A bump-triggered lamp on a toy robot runs on two stacked coin cells under a round circuit board. This piece carries current from the bottom of the stack up to the board, and also presses the stack against it.

Datum: the housing's floor and the cells' centre line. The cells are 23 mm across, may shift by 0.15 mm, and fill the height from 1.1 to 11.9 mm. Their metal sides are live, so stay clear of them. The board lies on top of the stack and is 1 mm thick, with a 1 mm hole for soldering, 12.8 mm from the centre. The housing has a rib for support, whose face is 13 mm from the centre.

Press with about 3 N. The robot bumps into things all day, and the parcel gets dropped. The cells are slid in sideways and seldom changed. 100,000 a year.

Phosphor bronze conducts, solders and springs, so one stamped strip does both jobs. It is 5 mm wide and 0.4 mm thick.

The leg stands against the rib, from 12.6 to 13 mm out, which leaves about 0.95 mm to the cells even when they have shifted. At the top it narrows to a tip 0.8 mm wide that passes through the 1 mm hole. The shoulders beside the tip stop under the board and set the height for soldering.

At the bottom the strip turns inward with a radius of 0.8 mm and rests on the floor. Under load the foot is bent by 93.5 degrees, so it rises towards its end and touches the lower cell near the centre. The stack is pushed up squarely and doesn't tip.

At 3 N, with a lever of 12.5 mm, the strip bends with 37.5 / 0.133 = 280 MPa, about half of what spring-hard bronze bears.

A strip made with the loaded bend of 93.5 degrees would only touch the cell and not press. At 3 N the foot gives by about 2.6 degrees, the bend by 1.1 and the leg by 2, so the strip is stamped with a free bend of 99 degrees, and the model shows it in this free shape. The end of the foot then springs up about 1.1 mm into the way of the lower cell, which would butt against it, so the foot must be held down with a fingernail while that cell is slid in.

The model, in CadQuery:

```python
"""Cell strap. Runs from the board down past the coin cells and presses up under them.
Drawn free, as stamped; in place the cells press the foot down to a bend of 93.5 degrees. The origin is the top of the tip, on the leg's outer face: 13.8 above the housing's floor and 13 from the cells' centre line.
x points down, and z towards the centre line."""

import cadquery as cq
from math import cos, radians, sin


def polar(length, angle, start=(0, 0)):
    return start[0] + length * cos(radians(angle)), start[1] + length * sin(radians(angle))


STRIP_R = 0.8
STRAP_W = 5
STRAP_T = 0.4
STRAP_TIP = (0.8, 1.9)
STRAP = [(12.6, 99, STRIP_R), (11.5, 0, 0)]  # the free bend: 5.5 degrees more than under load, to press with about 3 N


def bent_strip(runs, width, thickness):
    """A strip that starts along +x on z = 0 and follows runs of (straight, bend, inner radius)."""
    point, heading = (0, 0), 0
    upper = lambda p, h: polar(thickness, h + 90, p)
    profile = cq.Workplane("XZ").moveTo(*point)
    back = []  # the upper side, drawn from the far end back to the start
    for straight, bend, radius in runs:
        back.append([upper(point, heading)])
        point = polar(straight, heading, point)
        profile = profile.lineTo(*point)
        if bend:
            reach = radius + thickness if bend > 0 else -radius
            centre = polar(reach, heading + 90, point)
            arc = [(polar(reach, h - 90, centre), h) for h in (heading, heading + bend / 2, heading + bend)]
            profile = profile.threePointArc(arc[1][0], arc[2][0])
            back.append([upper(*arc[1]), upper(*arc[0])])
            point, heading = arc[-1]
    profile = profile.lineTo(*upper(point, heading))
    for points in reversed(back):
        if len(points) == 2:
            profile = profile.threePointArc(*points)
        else:
            profile = profile.lineTo(*points[0])
    return profile.close().extrude(width / 2, both=True)


tip_sides = (
    cq.Workplane("XY")
    .pushPoints([(0, STRAP_TIP[0] / 2 + STRAP_W / 2), (0, -STRAP_TIP[0] / 2 - STRAP_W / 2)])
    .box(2 * STRAP_TIP[1], STRAP_W, 1)
)

result = bent_strip(STRAP, STRAP_W, STRAP_T).cut(tip_sides)
```
